This knob locks the leash slider on the boom of a grooming arm. It turns an M6 × 40 hexagon bolt, which stays in it for good; the head is 10 mm across flats and 4 mm high.

The bolt points down, and its tip presses on the boom. Heights from the boom's top face: the slider's top is at 3 mm, and the nut on it ends at 12 mm. The knob must stay clear of the nut when tight. Above that there is free room.

The groomer reaches up to it, often without looking and with wet hands, and needs to reach 2.5 N m. Make 3,000 a year.

A hand that finds the knob by feel wants something to push against, so it has five lobes with hollows 5 mm deep between them. At 48 mm across, 2.5 N m takes a couple of 52 N.

It is moulded in glass-filled PA6 over the bolt's head, and the hexagon carries the torque. A 40 mm bolt is long for a body 19 mm high. So a crown, 15 mm across and 10 mm high, rises from the middle and houses the head under 2.5 mm of plastic. The hub then ends 17.5 mm above the boom, 5.5 mm clear of the nut.

Underneath, the body is hollow with 2.5 mm walls and five 1.5 mm ribs, because a solid lump would sink as it cools. The sides have 2° of draft, and the crown is blended into the dome.

The model, in FreeCAD:

```python
"""Slider knob. z = 0 is the lower end of its hub, 17.5 mm above the boom's top face when tight."""

from math import acos, cos, degrees, radians, sin, tan

import FreeCAD as App
import Part
from FreeCAD import Vector

SLIDER_KNOB = (24, 12, 7, 5, 9, 5, 4.5)
CROWN_D, CROWN_H, CROWN_BLEND = 15, 10, 3  # on the slider knob
KNOB_WALL, KNOB_EDGE, KNOB_DRAFT, RIB_T = 2.5, 3.2, 2, 1.5  # hollow underside
HUB_D = (12, 15)  # at its end and at its root
STUD_L = 40
HEX = (10, 4)
Z_AXIS = Vector(0, 0, 1)


def polar(distance, angle, z):
    return Vector(distance * cos(radians(angle)), distance * sin(radians(angle)), z)


def knob_form(knob, inset):
    """A fluted, domed body that stands on z = 0."""
    r, skirt, dome, flutes, flute_r, flute_depth, lobe_r = knob
    height, sphere_r = skirt + dome, (r**2 + dome**2) / (2 * dome)

    # triangle of the knob's axis, a flute's centre and the centre of a lobe's corner
    flute_at = r + flute_r - flute_depth
    corner_at = r - lobe_r
    gap = flute_r + lobe_r
    a = degrees(acos((corner_at**2 + flute_at**2 - gap**2) / (2 * corner_at * flute_at)))
    b = degrees(acos((gap**2 + flute_at**2 - corner_at**2) / (2 * gap * flute_at)))

    step = 360 / flutes
    outlines = []
    for z in (0, height):
        less = inset + z * tan(radians(KNOB_DRAFT))
        edges = []
        for i in range(flutes):
            t = i * step
            n = t + step
            edges += [
                Part.makeCircle(lobe_r - less, polar(corner_at, t + a, z), Z_AXIS, t - b, t + a),
                Part.makeCircle(r - less, Vector(0, 0, z), Z_AXIS, t + a, n - a),
                Part.makeCircle(lobe_r - less, polar(corner_at, n - a, z), Z_AXIS, n - a, n + b),
                Part.makeCircle(
                    flute_r + less, polar(flute_at, n, z), Z_AXIS, n + 180 - b, n + 180 + b
                ),
            ]
        outlines.append(Part.Wire(edges))

    # the ball lies on its side, so that its poles and seam stay clear of the dome
    ball = Part.makeSphere(sphere_r - inset)
    ball.Placement = App.Placement(
        Vector(0, 0, height - sphere_r), App.Rotation(Vector(1, 0, 0), 90)
    )
    body = Part.makeLoft(outlines, True, True).common(ball)
    top = next(f for f in body.Faces if isinstance(f.Surface, Part.Sphere))
    return body.makeFillet(KNOB_EDGE - inset, top.Edges)


def make_hex_bolt(d, length, z):
    """A bolt with the underside of its head at height z."""
    flats, head = HEX
    corners = [polar(flats / cos(radians(30)) / 2, 60 * i, z) for i in range(6)]
    hexagon = Part.Face(Part.makePolygon(corners + corners[:1]))
    stud = Part.makeCylinder(d / 2, length, Vector(0, 0, z - length))
    return hexagon.extrude(Vector(0, 0, head)).fuse(stud)


knob = SLIDER_KNOB
thread = 6
r, skirt, dome, flutes = knob[:4]
steel = make_hex_bolt(thread, STUD_L, skirt + dome + CROWN_H - KNOB_WALL - HEX[1])

inside = skirt + dome - KNOB_WALL
rib_x = HUB_D[0] / 4
root = RIB_T / 2
tip = root - (inside - 1) * tan(radians(0.75))
section = Part.makePolygon(
    [
        Vector(rib_x, -root, inside),
        Vector(rib_x, -tip, 1),
        Vector(rib_x, tip, 1),
        Vector(rib_x, root, inside),
        Vector(rib_x, -root, inside),
    ]
)
rib = Part.Face(section).extrude(Vector(r, 0, 0))
ribs = [rib.rotated(Vector(0, 0, 0), Z_AXIS, (180 + 360 * i) / flutes) for i in range(flutes)]
room = knob_form(knob, KNOB_WALL).cut(ribs)

hub = Part.makeCone(HUB_D[0] / 2, HUB_D[1] / 2, inside)
crown = Part.makeCone(
    CROWN_D / 2 + 0.5, CROWN_D / 2, KNOB_WALL + CROWN_H, Vector(0, 0, inside)
)
shell = knob_form(knob, 0).cut(room).fuse(hub.fuse(crown))

# the foot of the crown, on the dome
box = App.BoundBox(-9, -9, inside + 0.5, 9, 9, skirt + dome + 1)
shell = shell.makeFillet(CROWN_BLEND, [e for e in shell.Edges if box.isInside(e.CenterOfMass)])
shell = shell.makeFillet(2, [max(shell.Edges, key=lambda e: e.CenterOfMass.z)])

result = shell.cut(steel)
Part.show(result)
```
